The front bearing of a servo motor must not shift when the shaft is pushed inward. A retainer behind it holds its outer ring.
- Bearing: 8 x 19 x 6 mm. The outer ring's face runs from 15.5 to 19 mm diameter, with 0.3 mm edge chamfers; all inside that turns or is a shield.
- The bearing stands 0.2 mm proud of its aluminium boss.
- The boss has three M2 threads on a 24 mm circle, 120° apart.
- The boss lies in a pocket of 31.4 mm diameter.
- Thrust: 39 N, away from the boss.
- Live end turns of the winding begin 2.26 mm behind the bearing's face. An insulating film, 0.25 mm thick, will be stuck flat on the retainer's rear.
- Dry, greased surroundings at up to about 80 °C.
- 20,000 are needed a year.

A flat ring does this job, and a progressive die pierces, countersinks and blanks it from galvanised DX51D strip, so it needs no later coating.

The bore is 16.6 mm. It clears the inner edge of the outer ring by 0.55 mm a side and still covers 0.9 mm of its flat face. The outside is 31 mm, 0.2 mm clear of the pocket all round.

Because the bearing stands proud, the ring touches only the bearing, and its three screws pull it down outside that contact. The outer ring is thus clamped without play. The 39 N thrust adds only 13 N to each screw.

The thickness is 1.5 mm. With the film it takes 1.75 mm of the 2.26 mm to the winding and leaves 0.5 mm of air. Screw heads would use up that gap, so the holes are countersunk at 90° for M2 heads of 4.48 mm. The countersinks are 1.04 mm deep and leave 0.46 mm of straight hole.

The model, in build123d:

```python
"""Bearing retainer."""

from math import cos, radians, sin
from build123d import *

CLEARANCE = {2: 2.4, 2.5: 2.9}
SUNK_HEAD = {2: (4.48, 1.3)}  # ISO 10642: diameter, key
RETAINER_D = 31
RETAINER_BORE = 16.6
RETAINER_T = 1.5
RETAINER_CIRCLE = 24
RIBS = 6
UP = (Align.CENTER, Align.CENTER, Align.MIN)


def polar(radius, angle):
    return radius * cos(radians(angle)), radius * sin(radians(angle))


def circle_of(diameter, count, first):
    return [polar(diameter / 2, first + k * 360 / count) for k in range(count)]


RETAINER_SCREWS = circle_of(RETAINER_CIRCLE, RIBS // 2, 180 / RIBS)

with BuildPart() as retainer:
    Cylinder(RETAINER_D / 2, RETAINER_T, align=UP)
    Hole(RETAINER_BORE / 2)
    with Locations(*[(x, y, RETAINER_T) for x, y in RETAINER_SCREWS]):
        CounterSinkHole(CLEARANCE[2] / 2, SUNK_HEAD[2][0] / 2, counter_sink_angle=90)

result = retainer.part
```
